- Holds a tablet on the front of a robot. It goes in and out by hand, without tools.
- Datum: centre of the tablet's glass; x right as seen from the front, v up, leaning back 17°.
- Tablet: 250.6 x 174.1 x 7.5 mm, corners of 10 mm radius, 490 g.
- Keep free: a power key on the left edge at v = 67; volume keys on the top edge at x = -99 and -88; a charging plug in the middle of the right edge; speakers on that edge at v = ±14 to ±44.
- Flat metal plate behind: 3.4 mm holes for M3 screws from the back, on 110 x 124. M4 button heads, 2.2 mm high, stand on its front on a 75 mm square.
- A camera housing starts at v = 93.
- Touched all day on a jolting base, in dust.
- 50 a year.

Hooks, a spring catch and edge windows in one piece would need a costly moulding tool for 50 a year. Powder-printed PA12 makes them together, lying flat, and is tough enough to flex.

The tray is 251.8 x 174.9 mm inside: 0.6 mm at each end and 0.8 mm at the top, because a print this long strays by about 0.5. The tablet stands behind two fixed hooks at the bottom, 2.5 mm deep, and is swung in under a 1.4 mm catch at the top. The catch rides on two leaves 40 mm long, cut from the 3 mm back, so it gives while the top corners stay rigid. Its underside is square, so a pull on the tablet does not free it: a thumb pushes the catch up, with 15 to 20 N, while the other hand tips the tablet out at the gaps beside it.

Windows under the rim free the power key and the speakers, and a 16 mm gap takes the plug. The top edge ends at v = 90.5, below the camera.

The window of the volume keys runs into the gap beside the catch, so it is cut up through the rim, from x = -106.5 to -87. A rim over it, 2.6 x 3.2 mm thick, would hang free for 19.5 mm, and about 9 N at its tip would bring it to the 48 MPa that PA12 bears.

A 3 mm rib on the back stands on the plate, clear of the 2.2 mm screw heads. Four M3 inserts end flush with the rib and bear on the plate, so the screws clamp metal and not nylon that creeps.

The part in CadQuery (millimetres):

```python
"""Tablet holder. The tablet stands behind two fixed hooks at the bottom, and snaps under the catch at the top, which rides on two leaves cut from the back and lets go when it is pushed up with 15 to 20 N."""

import cadquery as cq

INSERT_HOLE = {3: 4, 4: 5.6}  # heat-set inserts, 4.6 and 6.3 over the knurl
TABLET = (250.6, 174.1, 7.5)
TABLET_R = 10
POWER_KEY_V = 67
VOLUME_KEYS_X = (-99, -88)
HOLDER_WALL, HOLDER_BACK, HOLDER_LIP = 2.6, 3, 2.2
HOLDER_PLAY, HOLDER_HEADROOM = 0.6, 0.8  # at each end, and under the rigid top corners; the print strays 0.5
HOLDER_PITCH, HOLDER_RIB, HOLDER_BOSS_D = (110, 124), (220, 4, 3), 10  # the holder stands on a rib, clear of the plate's screw heads
HOOK_BARB, CATCH_BARB = 2.5, 1.4
LEAF_W = 8
LEAF_L = 40
LEAF_SLIT = 2
TOP_GAP, BOTTOM_GAP, PLUG_GAP, THUMB_TAB = (35, 87), 104, 16, (11, 17)
KEY_WINDOW, SPEAKER_WINDOW = 22, (14, 44)
HOLDER_REAR = -TABLET[2] - HOLDER_BACK
PRINT_PLAY = 0.3


def pad(bottom, top, w, l, r=0, at=(0, 0)):
    """A block between two heights, with its upright edges rounded."""
    body = cq.Workplane("XY", origin=(at[0], at[1], bottom)).rect(w, l).extrude(top - bottom)
    return body.edges("|Z").fillet(r) if r else body


w, l, t = TABLET
w, high, r, middle = w + 2 * HOLDER_PLAY, l + HOLDER_HEADROOM, TABLET_R - 1, (0, HOLDER_HEADROOM / 2)
rim, floor, back, lip = HOLDER_LIP, -t, HOLDER_REAR, PRINT_PLAY
hook = [(-l / 2 - 0.5, lip), (HOOK_BARB - l / 2, lip), (HOOK_BARB - l / 2, lip + 1), (-l / 2, HOLDER_LIP), (-l / 2 - 0.5, HOLDER_LIP)]
root = l / 2 + HOLDER_HEADROOM + 0.5
catch = [(root, -t), (l / 2, -t), (l / 2, lip), (l / 2 - CATCH_BARB, lip), (l / 2 - CATCH_BARB, lip + 0.5), (l / 2, HOLDER_LIP), (root, HOLDER_LIP)]
span, rib_w, rib_h = HOLDER_RIB
foot = back - rib_h
rib = (
    pad(foot, back, span + rib_w, HOLDER_PITCH[1] + rib_w, 2 * rib_w)
    .cut(pad(foot, back, span - rib_w, HOLDER_PITCH[1] - rib_w, rib_w))
    .union(cq.Workplane("XY", origin=(0, 0, foot)).rarray(*HOLDER_PITCH, 2, 2).circle(HOLDER_BOSS_D / 2).extrude(rib_h))
)

holder = (
    pad(back, rim, w + 2 * HOLDER_WALL, high + 2 * HOLDER_WALL, r + HOLDER_WALL, middle)
    .faces(">Z").edges().fillet(1)
    .cut(pad(floor, rim, w, high, r, middle))
    .union(cq.Workplane("YZ").polyline(hook).close().extrude(w / 2 - r - 10, both=True))
    .union(cq.Workplane("YZ").polyline(catch).close().extrude(TOP_GAP[0], both=True))
)
for across, x, s in [(TOP_GAP[1] - TOP_GAP[0], k * sum(TOP_GAP) / 2, 1) for k in (-1, 1)] + [(BOTTOM_GAP, 0, -1)]:
    holder = holder.cut(pad(floor, rim, across, 10, 0, (x, s * l / 2)))
    holder = holder.cut(pad(back, floor, across, 10, 0, (x, s * (l / 2 + 4))))
holder = (
    holder.cut(pad(floor, rim, 10, PLUG_GAP, 0, (w / 2, 0)))
    .cut(pad(back, floor, 2 * (TOP_GAP[0] + LEAF_L), LEAF_SLIT, 0.9, (0, l / 2 - 1 - LEAF_W - LEAF_SLIT / 2)))
    .cut(pad(floor, rim, KEY_WINDOW + 4, 10, 0, (sum(VOLUME_KEYS_X) / 2, l / 2)))  # for the volume keys; it runs into the gap, so a rim over it would hang free
)
windows = [(10, KEY_WINDOW, (-w / 2, POWER_KEY_V))]
windows += [(10, SPEAKER_WINDOW[1] - SPEAKER_WINDOW[0], (w / 2, s * sum(SPEAKER_WINDOW) / 2)) for s in (-1, 1)]
for across, deep, at in windows:  # under the rim, for the tablet's power key and speakers
    holder = holder.cut(pad(floor, -1, across, deep, 0, at))
holder = (
    holder.union(pad(back, back + 8, THUMB_TAB[0] + 1, THUMB_TAB[1], 1, (0.5 - w / 2 - HOLDER_WALL - THUMB_TAB[0] / 2, 0)))
    .union(rib)
    .cut(cq.Workplane("XY", origin=(0, 0, foot)).rarray(*HOLDER_PITCH, 2, 2).circle(INSERT_HOLE[3] / 2).extrude(HOLDER_BACK + rib_h))  # the inserts bear on the plate, so no screw clamps nylon
)

result = holder
```
